Beside a throat for microplates, a sliding shelf comes out under a stack and draws back to let plates pass. u is measured outward from the throat's middle, v along the throat's side, z up from the floor on which the shelf slides.

- Plates are 127.51 to 128.01 mm long along u; the throat's wall is at u 65.2. Drawn in, nothing may stand inside it.
- Floor: from u 65 outward. Lid: z 6, open above within v ±14.
- Side walls: v ±39.4. Slots for whatever comes out: |v| 29 to 39.4. Between them a wall ends at u 68; the back wall is at u 90.
- Air cylinder: front at u 82, stroke 6 mm, 35 N. Its rod lies at v 0, z 6, with an M3 thread 5.5 mm long from a shoulder at u 80 when drawn in.
- Load: 40 N, at worst on one end of the stack's support points, 20 N each.
- 600 a year.

The stroke is 6 mm, so tips that rest at u 65.5 come out to 59.5. The shortest plate, pushed against the far wall, still overlaps them by 127.51 - 65.2 - 59.5 = 2.8 mm.

I mill the shelf from 6061-T6, then tumble it for sliding. It is a 6 mm bar with a finger at each end, 8 mm wide and 3 mm thick where it comes out. With 20 N on a tip, 5.5 mm beyond the floor's edge, the bending stress is 20 x 5.5 / 12 = 9 MPa.

The fingers run on 9.5 mm behind the bar as tails. At full stroke 18.5 mm still lies on the floor, and the lid holds the tails down, so the shelf can't tip.

A lug in the middle rises through the lid's opening to reach the rod and takes all 5.5 mm of its thread. Sides have 0.4 mm of play, since the rod guides the shelf.

Drawn in, the shelf has play at both ends. If it reached all the way from the throat's wall at u 65.2 to the back wall at 90, 0.1 mm too much in its length or in the cylinder's place would leave the tips standing in the throat. So the tips rest 0.3 mm behind the throat's wall, at u 65.5, and the tails end 0.5 mm before the back wall, at 89.5.

The part in build123d (millimetres):

```python
"""Shelf. Two fingers on a bar, drawn in; z = 0 is its underside."""

from build123d import *

THROAT = (130.4, 87)  # takes an ANSI/SLAS 1 microplate, 127.76 x 85.48
SHELF_LID = 1.5
SHELF_FLOOR = -7.5
SHELF_HALF, SHELF_FINGER, SHELF_AXIS = 39, 8, -1.5
SHELF_STROKE = 6
SHELF_ROOM = (68, 90)  # from the bar's front when out to the back wall
TIP_PLAY, TAIL_PLAY = 0.3, 0.5  # drawn in, to the throat's wall and to the back wall
SHELF_CYLINDER_U = 82
UP = (0, 0, 1)
RIGHT = (1, 0, 0)


def facing(way, points):
    """Places at these points whose z points out of the work."""
    return [Location(Plane(point, z_dir=way)) for point in points]


def turned(profile):
    """The solid that (radius, z) points give about z."""
    return Solid.revolve(Face(Wire.make_polygon([(r, 0, z) for r, z in profile])), 360, Axis.Z)


def sink(places, steps):
    """Sinks a hole of (diameter, depth) points at each place of the piece in hand."""
    with Locations(*places):
        add(turned([(0, 0), *((d / 2, -depth) for d, depth in steps), (0, -steps[-1][1])]), mode=Mode.SUBTRACT)


def drill(places, d, depth):
    sink(places, [(d, 0), (d, depth)])


def span(x0, x1, y0, y1, radius=0, mode=Mode.ADD):
    """A rectangle between these edges in the sketch in hand."""
    with Locations(((x0 + x1) / 2, (y0 + y1) / 2)):
        RectangleRounded(abs(x1 - x0), abs(y1 - y0), radius, mode=mode) if radius else Rectangle(abs(x1 - x0), abs(y1 - y0), mode=mode)


def block(x0, x1, y0, y1, z0, z1, mode=Mode.ADD):
    with Locations(((x0 + x1) / 2, (y0 + y1) / 2, (z0 + z1) / 2)):
        Box(abs(x1 - x0), abs(y1 - y0), abs(z1 - z0), mode=mode)


def corners(sketch, outer=True):
    """The sketch's outer (or inner) corners that are still sharp."""
    found = []
    for face in sketch.faces():
        for vertex in face.vertices():
            at = Vector(vertex)
            ways = [edge.tangent_at(end) * (1 - 2 * end) for edge in face.edges() for end in (0, 1) if (edge.position_at(end) - at).length < 1e-4]
            if len(ways) == 2 and ways[0].dot(ways[1]) > -0.999 and face.is_inside(at + (ways[0] + ways[1]).normalized() * 0.05) == outer:
                found.append(vertex)
    return found


def layer(outline, z0, z1, mode=Mode.ADD):
    """Adds or cuts an outline between two heights of the piece in hand."""
    extrude(Pos(0, 0, z0) * outline, amount=z1 - z0, dir=UP, mode=mode)


bar, back, axis = SHELF_ROOM[0] + SHELF_STROKE, SHELF_CYLINDER_U - 2, SHELF_AXIS - SHELF_FLOOR - 0.05
with BuildSketch() as plan:
    span(bar, back, -SHELF_HALF, SHELF_HALF)
    for s in (-1, 1):
        span(THROAT[0] / 2 + TIP_PLAY, SHELF_ROOM[1] - TAIL_PLAY, s * (SHELF_HALF - SHELF_FINGER), s * SHELF_HALF)
    fillet(corners(plan), 2)
    fillet(corners(plan, False), 1.6)
with BuildPart() as shelf:
    layer(plan.sketch, 0, -SHELF_LID - SHELF_FLOOR - 0.15)
    block(60, bar, -SHELF_HALF, SHELF_HALF, 3, 10, Mode.SUBTRACT)
    block(bar, back, -5, 5, 0, axis + 4)
    drill(facing(RIGHT, [(back, 0, axis)]), 3, back - bar)

result = shelf.part
```
